A suction cup's spring holder has to be carried beside the last profile of a robot arm. Datum: the profile's middle line, z = 0 at the holder's upper clamping face with the cup pointing down; sizes in mm.

- Profile: 20 × 20, slots 6.2 wide at the mouth for M4 slot nuts, ending at z = −31
- Holder: M10 × 1 sleeve, parallel to the profile and 25 from its middle; clamped between a hexagon 12 across flats below and a nut 14 across flats, 4 high, above; thread 10.4 long
- The holder should come off with its cup and hose still fitted
- Load: 1 N of payload; 30 N upward if the cup is driven hard onto the bench
- The cup must stay parallel to the profile
- 50 a year; indoor use

The load is light, so an L-shaped bracket printed in PA12 is enough: a shelf for the holder and a leg on the profile, both 6 mm thick and 20 mm wide. The holder's 10.4 mm thread then just takes shelf and nut.

The shelf has an open slot, 10.4 mm wide. With the nut loosened, the holder slides out forward with cup and hose attached.

The leg is 31 mm long and ends level with the profile. Two M4 button screws hold it, 10.2 mm apart, in recesses that leave 3.4 mm under the heads. A key, 5.8 mm wide and 6 mm long, sits in the profile's slot and places the bracket sideways. Its 0.4 mm of play would alone let the holder tilt by about 4°, so the leg, as wide as the profile, is set flush with the profile's sides before the screws are tightened; they then keep the holder parallel.

At 30 N, the moment at the profile's face is 30 × 15 = 450 N·mm. At the upper screw's recess that gives 450 ÷ ((20 − 8) × 6² ÷ 6) = 6 MPa. A 2 mm chamfer fills the inner corner and still clears the holder's hexagon.

The part in CadQuery (millimetres):

```python
"""Bracket."""

import cadquery as cq

PRINT_PLAY = 0.2
SCREW_RECESS_D = 8
SCREW_HOLE_D = 4.5
PROFILE = 20
HOLDER_OFFSET = 25
BRACKET_H, BRACKET_DEPTH, BRACKET_T, BRACKET_W, BRACKET_CHAMFER, BRACKET_TIP_R = 31, 24, 6, 20, 2, 2.5
BRACKET_SCREWS_Z, BRACKET_RECESS_H, BRACKET_NOTCH_D, BRACKET_KEY = (-12.6, -22.8), 2.6, 4, (1.5, 5.8)
GUIDE_D = 10

x0, x1, c = PROFILE / 2, PROFILE / 2 + BRACKET_T, BRACKET_CHAMFER
tip = x0 + BRACKET_DEPTH
slot_w = GUIDE_D + 2 * PRINT_PLAY

bracket = (
    cq.Workplane("XZ")
    .polyline([
        (x0, 0), (x0, -BRACKET_H), (x1 - c, -BRACKET_H), (x1, c - BRACKET_H),
        (x1, -BRACKET_T - c), (x1 + c, -BRACKET_T), (tip, -BRACKET_T), (tip, 0),
    ])
    .close()
    .extrude(BRACKET_W / 2, both=True)
    .edges("|Z").edges(">X").fillet(BRACKET_TIP_R)
)
slot = (
    cq.Workplane("XY")
    .center(tip, 0)
    .slot2D(2 * (tip - HOLDER_OFFSET) + slot_w, slot_w)
    .extrude(-BRACKET_T)
)
# key in the profile's slot
key = (
    cq.Workplane("XY")
    .box(*BRACKET_KEY, BRACKET_T, centered=(False, True, False))
    .translate((x0 - BRACKET_KEY[0], 0, -BRACKET_T))
)

result = (
    bracket.cut(slot)
    .union(key)
    .copyWorkplane(cq.Workplane("YZ", origin=(x1, 0, 0)))
    .pushPoints([(0, z) for z in BRACKET_SCREWS_Z])
    .cboreHole(SCREW_HOLE_D, SCREW_RECESS_D, BRACKET_RECESS_H)
    .pushPoints([(0, -BRACKET_H)])
    .hole(BRACKET_NOTCH_D)
)
```
